The plate carries a saw's 15 kg motor and swings to slacken or tighten its belt. Origin: the swing shaft's axis, at the left face of the left lug. Axes: x right, y back, z up.

- Swing shaft: 16 mm, held in two fixed lugs at x 0 to 18 and 118 to 136.
- Motor: IEC 90L feet, resting on a vertical face at y 100. The M8 studs are at x -25 and 100, z -8.5 and -148.5. The motor's axis is 90 mm behind the face.
- Jack: an M10 x 80 screw, along y, pushes on a fixed pad at x 48, y -55, z -123. It sets the belt's tension.

The plate swings from -10.5° to +7.5°. The belt pulls with up to about 600 N. Oil mist and dust; 400 a year.

Face, two hinge ears and a jack arm point in different directions. One grey iron casting joins them without a welding jig, and 400 a year pays for the pattern.

The plate is 14 mm thick, 169 wide and 176 high, just enough to hold the four M8 threads for the feet. One of these lies beside an ear, where a boss thickens the iron to 26 mm.

The ears reach forward 100 mm to the swing shaft. Both stand between the fixed lugs, each about 17 mm thick at the shaft with 0.2 mm of play at its lug, so they also locate the plate sideways.

A third arm ends in an eye 20 mm long, tapped M10 for the jack screw. The screw goes in from the motor's side, so a 20 mm hole through the plate, in line with the eye, lets its head pass.

The walls taper from the motor's face, and the pattern draws that way. Only the jack's eye is in its way: it stands up to 32 mm above its arm, and the 85 mm gap between eye and plate is an undercut, which a sand core must form. The motor's face is milled first, and the ears are reamed from it.

CAD program (CadQuery, mm):

```python
"""Motor plate.

The axes run as in the brief, but the brief's origin lies at x 70, y 273.75, z 276.93 here.
"""

import math
from math import cos, radians, sin
import cadquery as cq

DRAFT, STOCK = 1.5, 3  # of the castings: degrees, and what is machined off a face
LEAN_ANGLE = 35
BLADE_T = 0.9
BLADE_MID = 11.5
IDLER_X, WHEEL_CENTRES, WHEEL_D = -178, 1140, 318
DRIVE_X = IDLER_X + WHEEL_CENTRES
BLADE_N, BLADE_R = -43, WHEEL_D / 2 + BLADE_T / 2
MODULE, WHEEL_TEETH, WORM_D = 3, 30, 36  # single start
WORM_V, WORM_N = (MODULE * WHEEL_TEETH + WORM_D) / 2, -112
PULLEY_X = 226
BELT_CENTRES = 283
BELT_RISE = 9
JACK_L = 80
MOTOR_H = 90
MOTOR_FEET = (140, 125)
MOTOR_C = 56


def polar(r, angle):
    return r * cos(radians(angle)), r * sin(radians(angle))


def lean(v, n):
    """y and z of a point that lies v along a slope 35 degrees from upright, and n square to it."""
    c, s = polar(1, 90 - LEAN_ANGLE)
    v, n = v + BLADE_R, n - BLADE_N
    return v * c - n * s, BLADE_MID + v * s + n * c


WORM_YZ = lean(WORM_V, WORM_N)
MOTOR_YZ = tuple(a + b for a, b in zip(WORM_YZ, polar(BELT_CENTRES, BELT_RISE)))
SWING_V, SWING_N, SWING_LUGS = 215, -115, ((70, 88), (188, 206))  # the motor plate's shaft
MOTOR_BOLTS = [(PULLEY_X - MOTOR_C - x, MOTOR_YZ[1] + s * MOTOR_FEET[0] / 2) for s in (-1, 1) for x in (0, MOTOR_FEET[1])]
JACK_PAD = (1080 - DRIVE_X, WORM_YZ[0] + 35, WORM_YZ[1])


def rib(section, left):
    """A rib of the casting, 23 thick at the sole and narrowing away from it."""
    taper = (
        cq.Workplane("XZ", origin=(left + 11.5, sole, 205))
        .rect(23, 230)
        .extrude(sole - 240, taper=1)
    )
    return section.translate((left, 0, 0)).intersect(taper)


def motor_plate_casting():
    low, high, eye = MOTOR_YZ[1] - 88, MOTOR_YZ[1] + 88, (WORM_YZ[0] + 81, WORM_YZ[1])

    # two lines tangent to the eye of the shaft and to a larger circle at the sole
    c = (20 - 22.5) / (sole - shaft[0])
    s = math.sqrt(1 - c * c)
    ear = (
        cq.Workplane("YZ")
        .moveTo(shaft[0] + 20 * c, shaft[1] + 20 * s)
        .threePointArc((shaft[0] - 20, shaft[1]), (shaft[0] + 20 * c, shaft[1] - 20 * s))
        .lineTo(sole + 22.5 * c, shaft[1] - 22.5 * s)
        .lineTo(sole + 22.5 * c, shaft[1] + 22.5 * s)
        .close()
        .extrude(23)
    )
    jack_arm = (
        cq.Workplane("YZ")
        .polyline([
            (sole, low + 5),
            (sole, low + 31),
            (eye[0] + 10, eye[1] - 19),
            (eye[0] + 10, eye[1] + 13),
            (eye[0] - 10, eye[1] + 12),
            (eye[0] - 10, eye[1] - 36),
        ])
        .close()
        .extrude(23)
        .edges("|X")
        .filter(lambda e: e.Center().y < eye[0] + 11 and e.Center().z < eye[1] + 12.5)
        .fillet(3)
    )

    outline = cq.Sketch().rect(194 - 25, high - low).vertices().fillet(6)
    plate = (
        cq.Workplane("XZ", origin=((25 + 194) / 2, sole, MOTOR_YZ[1]))
        .placeSketch(outline)
        .extrude(STOCK + 14, taper=DRAFT)
    )
    for section, left in ((ear, SWING_LUGS[0][1] - 4), (ear, SWING_LUGS[1][0] - 19), (jack_arm, 106.5)):
        plate = plate.union(rib(section, left))

    # all round the jack arm, and below the ears
    plate = plate.edges(
        cq.selectors.BoxSelector((50, face - 14.1, low + 2), (190, face - 13.9, shaft[1] - 15))
    ).fillet(3)

    boss = (
        cq.Workplane("XZ", origin=(PULLEY_X - MOTOR_C, sole, MOTOR_YZ[1] + MOTOR_FEET[0] / 2))
        .circle(11)
        .extrude(STOCK + 26, taper=DRAFT)
    )  # for the bolt beside the ear
    return plate.union(boss)


face, shaft = MOTOR_YZ[0] - MOTOR_H, lean(SWING_V, SWING_N)
sole = face + STOCK

plate = motor_plate_casting()
plate = plate.cut(cq.Workplane(origin=(0, face, 90)).box(200, 10, 230, centered=False))
for lug in SWING_LUGS:
    plate = plate.cut(
        cq.Workplane(origin=(lug[0] - 0.2, 240, 240)).box(lug[1] - lug[0] + 0.4, 68, 80, centered=False)
    )
plate = plate.cut(cq.Workplane("YZ", origin=(60, *shaft)).circle(8).extrude(150))

jack = cq.Workplane("XZ", origin=JACK_PAD)
plate = plate.cut(jack.circle(5).extrude(-60))
plate = plate.cut(jack.workplane(offset=-JACK_L).circle(10).extrude(-80))  # the jack screw is fitted through this hole
plate = plate.cut(cq.Workplane("XZ", origin=(0, face, 0)).pushPoints(MOTOR_BOLTS).circle(4).extrude(18))

result = plate
```
